Background: a small gearmotor lies flat on a robot's deck and drives a wheel directly. This part holds it there. Datum: deck surface under the motor's axis, x along the shaft towards the wheel, mm.

- The motor is 12 wide and 10 high. Its gearbox is open between rectangular plates. The rear plate fills x 5 to 5.8, the next starts at 8.6.
- Behind x = 5 is the can, a 12 circle cut flat to 10 high, so its corners are empty.
- The deck, 1.6 thick, has 2.3 holes at (0, ±9.5).
- The tyre starts at x = 8.5.
- Loads: 42 N mm of twist about the shaft; 1.8 N upwards at x = 18; 3 N along the shaft, either way.
- The motor must not rattle, and must come out with hand tools.
- 12,000 a year, indoors.

An arch over the motor, with an ear on each side, answers the twist: 42 N mm across screws 19 mm apart is only 2.2 N. At 12,000 a year it is moulded in ABS, open at the foot and drafted.

The roof is 1.5 mm thick and the legs about 1.2. The roof rests on the motor while the ears are still 0.2 mm off the deck, so tightening the screws takes out the rattle.

The motor's own shape holds it endwise. Behind the gearbox the arch narrows to the can's outline, and those corners stop the rear plate from moving inwards. A rib 0.9 mm deep dips into the open gearbox just ahead of the same plate and stops it from moving outwards. Total play is 0.2 mm.

The ears are 4 mm high, with hexagonal pockets for M2 nuts, so one screwdriver from below is enough.

CAD program (build123d, mm):

```python
"""Motor clamp. Its ears' underside is z = 0, the motor's axis along x and its gearbox at +x."""

import math
from build123d import *

SIDES = (-1, 1)  # left, right
DRAFT = 0.6  # degrees, on ribs and in pockets
SHUT_DRAFT = 2.2  # degrees, where the halves of a mould close on each other
NUT_AF = 4
M2_CLEAR = 2.3
MOTOR_W = 12
MOTOR_H = 10
GEARBOX_L = 9
PLATE_T = 0.8
MOTOR_X = 39.5  # the gearbox's face, from the robot's centre line, as is CLAMP_X, where this part has its x = 0
CLAMP_X, CLAMP_IN, CLAMP_OUT, CLAMP_W, CLAMP_H = 25.5, 6.8, 7.4, 14.8, 11.3
EAR_Y, EAR_D, EAR_H, NUT_SEAT, MOTOR_PLAY = 9.5, 6.2, 4, 2.2, 0.06
CLAMP_GAP = 0.2  # the roof lies on the motor while the ears stand this far off the deck; the screws draw them down


def slope(degrees):
    return math.tan(math.radians(degrees))


plate = MOTOR_X - GEARBOX_L - CLAMP_X
half, roof, middle = MOTOR_W / 2 + MOTOR_PLAY, MOTOR_H - CLAMP_GAP, (CLAMP_OUT - CLAMP_IN) / 2
foot, lean = half + MOTOR_H / 2 * slope(DRAFT), MOTOR_H * slope(DRAFT)
with BuildPart() as clamp:
    with BuildSketch(Plane.YZ):
        Trapezoid(CLAMP_W, CLAMP_H, 90 - DRAFT, align=(Align.CENTER, Align.MIN))
    extrude(amount=CLAMP_W, both=True)
    fillet(clamp.edges().filter_by(Axis.X).group_by(Axis.Z)[-1], 0.8)
    with BuildSketch(Plane.XZ):
        with Locations((middle, 0)):
            Trapezoid(CLAMP_IN + CLAMP_OUT, CLAMP_H + 1, 90 - SHUT_DRAFT, align=(Align.CENTER, Align.MIN))
    extrude(amount=CLAMP_W, both=True, mode=Mode.INTERSECT)
    with BuildSketch():
        SlotCenterToCenter(2 * EAR_Y, EAR_D, rotation=90)
    extrude(amount=EAR_H, taper=DRAFT)  # ears
    with BuildSketch(Plane.YZ.offset(plate - 0.05)):  # room for the can, whose corners stop the gearbox
        corner = [(foot, 0), (foot - lean * 0.8, roof - 2), (half - 1.6, roof)]
        Polygon(*corner, *[(-y, z) for y, z in corner[::-1]], align=None)
    extrude(amount=-CLAMP_W, mode=Mode.SUBTRACT)
    with BuildSketch(Plane.YZ.offset(plate - 0.05)):  # room for the gearbox
        Trapezoid(2 * foot + 0.1, roof, 90 - DRAFT, align=(Align.CENTER, Align.MIN))
    extrude(amount=CLAMP_W, mode=Mode.SUBTRACT)
    with Locations((plate + PLATE_T + 0.15, 0, roof)):
        Box(0.9, 5, 0.9, align=(Align.MIN, Align.CENTER, Align.MAX))  # rib ahead of the gearbox's rear plate
    with BuildSketch(Plane.XY.offset(NUT_SEAT)):
        with Locations(*[(0, j * EAR_Y) for j in SIDES]):
            RegularPolygon(NUT_AF / 2 + 0.03, 6, major_radius=False)  # nut traps
    extrude(amount=EAR_H - NUT_SEAT, mode=Mode.SUBTRACT)
    with Locations(*[(0, j * EAR_Y) for j in SIDES]):
        Hole(M2_CLEAR / 2)

result = clamp.part
```
